A little oil may seep past the shaft seals of our bench vacuum pump. This part catches it under the housing before it reaches the bench.

Measured back from the housing's front joint face, the oil drips from a 5 mm hole at 34.5 mm, on the centre line. The free space runs from 9 to 39 mm back and 43 mm to each side. It is 8 mm high, above a flat tray that carries the part and will follow its outline. Two round bosses pass down through the space to the tray, 24 mm back and 25 mm to each side. They are 10 mm across at the tray and 10.4 mm at 6 mm above it.

There is no load but its own weight and the oil. Air is at 12 to 40 °C, the housing warmer. It should be cheap to replace. We need 2,000 a year.

Seepage comes in drops, so the part only has to soak it up and hold it. Felt does that without a basin or a drain, and it can be thrown away when full. It is cut on a steel-rule die in one stroke.

The pad nearly fills the space: 28 × 82 mm, with 1 mm free at front and rear and 2 mm at each end. Its rear edge lies 38 mm back, 1 mm beyond the edge of the drip hole. At 6 mm thick it stays about 2 mm clear of the housing above, and gives 12.8 cm³ of felt.

Two 10 mm holes fit closely on the bosses, so the pad stays up while the tray is screwed on. The bosses reach down to the tray and take the screws' force, and the felt isn't crushed.

CAD program (FreeCAD, mm):

```python
"""Felt pad.

The origin is on the tray's top, midway between the two bosses, 24 mm behind the
housing's front joint face. X runs back, Y to the side and Z up.
"""

import FreeCAD as App
import Part
from FreeCAD import Vector

TRAY_Y = 25
TRAY = (28, 82, 1)
FELT_T = 6
UP = Vector(0, 0, 1)


def holes(spots, way, d, depth):
    return [Part.makeCylinder(d / 2, depth, spot, way) for spot in spots]


def blank(w, h, t, radius=2):
    box = Part.makeBox(w, h, t, Vector(-w / 2, -h / 2, 0))
    corners = [e for e in box.Edges if abs(e.tangentAt(e.FirstParameter).z) > 0.99]
    return box.makeFillet(radius, corners)


felt = blank(*TRAY[:2], FELT_T)
felt = felt.cut(holes([Vector(0, s * TRAY_Y, 0) for s in (1, -1)], UP, 10, FELT_T))

result = felt.removeSplitter()
Part.show(result)
```
